- Keeps the heat of a heat press's plate from its steel cover. Positions are from the plate's centre, x to the right and y to the rear.
- The plate is 380 mm square and runs at up to 200 °C; a last safety device trips at 280 °C.
- Height: it rests on ribs 20 mm below the cover. Screw ends reach 6.7 mm down from the cover, and wires share that space.
- Four 12 mm spacers pass through at x ±55, y ±55.
- Two heater terminals, 6.6 mm across, at x ±150, y 160.
- Two safety devices, 29 mm over their tabs, at (0, 125) and (-120, 125).
- A sensor lead rises at (20, 85).
- Cable cores enter at the rear edge, at x 118.
- The cover is 387 mm square inside.
- 4,000 a year.

The material must outlast a fault at 280 °C, which excludes foams and organic felts. I choose glass-fibre felt.

Of the 20 mm under the cover, screw ends take 6.7. A thickness of 12 mm leaves 1.3 mm below them, and the wires lie on top, away from the plate. With felt at about 0.05 W/mK, the loss is 0.05 x 0.137 m² x 140 K / 0.012 m, or roughly 80 W, an estimate still to be tested.

A steel-rule die cuts the outline and all holes in one stroke, so the shape is flat and plain. At 370 mm square it drops into the cover with room to spare. Holes of 14 mm pass the spacers, terminals and sensor lead; 34 mm holes clear the safety devices with their tabs. A notch 20 mm wide and 12 mm deep in the rear edge lets the cable cores in. Nothing fastens the felt; the spacers keep it in place.

The model, in FreeCAD:

```python
"""Insulation."""

import FreeCAD as App
import Part
from FreeCAD import Vector

SIDES = -1, 1
ELEMENT_PITCH = 60
ELEMENT_END = 2.5 * ELEMENT_PITCH, 160
CUTOUT_AT = (0, 125)
FUSE_AT = (-120, 125)
SENSOR_AT = (0, 85)
BLANKET = 370
BLANKET_T = 12
GLAND_X = 118
BOSS_AT = 55
BOSSES = [(s * BOSS_AT, e * BOSS_AT) for s in SIDES for e in SIDES]
BLANKET_CORNERS = [(x * BLANKET / 2, y * BLANKET / 2) for x, y in ((-1, 1), (-1, -1), (1, -1), (1, 1))]
BLANKET_CORNERS += [(GLAND_X + x, BLANKET / 2 - y) for x, y in ((10, 0), (10, 12), (-10, 12), (-10, 0))]  # the cable comes in here
BLANKET_HOLES = [*BOSSES, *[(s * ELEMENT_END[0], ELEMENT_END[1]) for s in SIDES], (SENSOR_AT[0] + 20, SENSOR_AT[1])]

outline = Part.makePolygon([Vector(x, y, 0) for x, y in BLANKET_CORNERS + BLANKET_CORNERS[:1]])
blanket = Part.Face(outline).extrude(Vector(0, 0, BLANKET_T))
upright = [e for e in blanket.Edges if abs(e.tangentAt(e.FirstParameter).z) > 0.99]
blanket = blanket.makeFillet(5, upright)

holes = [Part.makeCylinder(14 / 2, BLANKET_T + 2, Vector(x, y, -1)) for x, y in BLANKET_HOLES]
holes += [Part.makeCylinder(34 / 2, BLANKET_T + 2, Vector(x, y, -1)) for x, y in (CUTOUT_AT, FUSE_AT)]
blanket = blanket.cut(holes)

result = blanket
Part.show(result)
```
